Four legs hold a 25 kg upright vacuum pump on the customer's frame, and we need 1,200 a year. Each stands 98 mm from the pump's axis.

The base plate's underside must be 70 mm above the frame, because an oil sump hangs 62 mm below it. Over each leg the plate has an M16 thread, 24 mm deep. On the same axis, an M8 screw comes up through the frame. Keep within 20 mm of that axis, so that nothing sticks out past the plate's edge.

The load that matters is a rotor seizing within 10 ms. It twists the pump with 2.5 kN·m, which is 2,500 / (4 x 0.098) = 6.4 kN sideways at each foot. The pump must stay on the frame. Rooms are at 5 to 35 °C; the plate may reach 70 °C.

A crash decides this part. 6.4 kN over 70 mm is 448 N·m at the top of the leg. Tipping on its rim, 17 mm from the centre, a 34 mm leg pulls its fastener with 26 kN. An M16 stainless stud, 157 mm² in section, then sees 168 MPa. With a 24 mm leg it would see 238 MPa, and soft 304 yields near 205.

The stud is 45 mm long, half in the plate and half in the leg, whose thread is 24 mm deep. The leg itself is turned from 6061-T6 bar. Around the M16 hole its section modulus is 3,670 mm³, so the full moment gives 122 MPa, about half of what the alloy bears.

The foot has an M8 thread 16 mm deep, twice the screw's diameter. Two 5 mm holes beside it take a pin spanner, which tightens the leg on its stud without flats on the outside.

CAD program (OpenSCAD, mm):

```openscad
// Leg.

$fn = 96;
eps = 0.01;

LEG_D = 34;
LEG_H = 70;
LEG_CHAMFER = 1;
// Taps: diameter, depth, pitch
LEG_TAP = [16, 24, 2];
FOOT_TAP = [8, 16, 1.25];
SPANNER_PCD = 22;
SPANNER_HOLE = [5, 6];

// Diameter of the hole under a thread.
function tap_drill(d, pitch) = round((d - pitch + 0.01) * 10) / 10;

// A hole down from z = 0.
module drilled(d, depth) {
    translate([0, 0, -depth])
        cylinder(d = d, h = depth + eps);
}

// A blind thread down from z = 0, with its deeper tap drill.
module tapped(tap) {
    d = tap[0];
    depth = tap[1];
    pitch = tap[2];
    drilled(d, depth);
    drilled(tap_drill(d, pitch), depth + 1.6 * pitch);
}

module body() {
    rotate_extrude()
        polygon([
            [0, 0],
            [LEG_D / 2 - LEG_CHAMFER, 0],
            [LEG_D / 2, LEG_CHAMFER],
            [LEG_D / 2, LEG_H],
            [0, LEG_H]
        ]);
}

module leg() {
    difference() {
        body();
        translate([0, 0, LEG_H])
            tapped(LEG_TAP);  // for a steel stud that holds in a rotor crash
        rotate([180, 0, 0]) {
            tapped(FOOT_TAP);  // M8 for bolting down
            for (x = [-1, 1] * SPANNER_PCD / 2)
                translate([x, 0, 0])
                    drilled(SPANNER_HOLE[0], SPANNER_HOLE[1]);  // for a pin spanner
        }
    }
}

leg();
```
